- Equipment such as a valve actuator and an altimeter hangs under a thin square tube on a drone. Each M4 screw goes down through the tube into the unit. This part must stop the screw from squeezing the tube flat.
- Datum: the tube's underside, z = 0, on the screw's axis.
- Tube: 15 mm square with a 1.5 mm wall. It has a 4.5 mm hole in the top wall and an 8.2 mm hole in the lower one.
- The unit's flat top face lies against z = 0.
- Screw preload: about 2 kN, kept up under engine vibration.
- Put in from below once the tube is painted, and it must not fall out when the unit is taken off.
- 600 a year.

Without support, 2 kN would pull the two 1.5 mm walls together and the screw would lose its tension. A plain sleeve carries the force past them.

It is 13.5 mm long. It goes in through the lower hole, stands against the inside of the top wall, and ends level with the underside. The screw then clamps the top wall, the sleeve and the unit in one solid stack.

A length of 8 x 1.5 mm tube in 6061 does this with one saw cut at each end. Its section is 30.6 mm², so 2 kN gives 65 MPa. The 5 mm bore clears the M4 screw, and the 0.2 mm of play in the 8.2 mm hole takes the adhesive that holds the bush when the unit is off.

The part in FreeCAD (millimetres):

```python
"""Rail bush."""

import FreeCAD as App
import Part
from FreeCAD import Vector

TRAY_W = 15
THIN_WALL = 1.5
BUSH_D = {4: 8, 6: 15.8}
BUSH_WALL = 1.5


def ring(bore, d, height):
    return Part.makeCylinder(d / 2, height).cut(Part.makeCylinder(bore / 2, height))


def make_rail_bush():
    return ring(BUSH_D[4] - 2 * BUSH_WALL, BUSH_D[4], TRAY_W - THIN_WALL)


result = make_rail_bush()
Part.show(result)
```
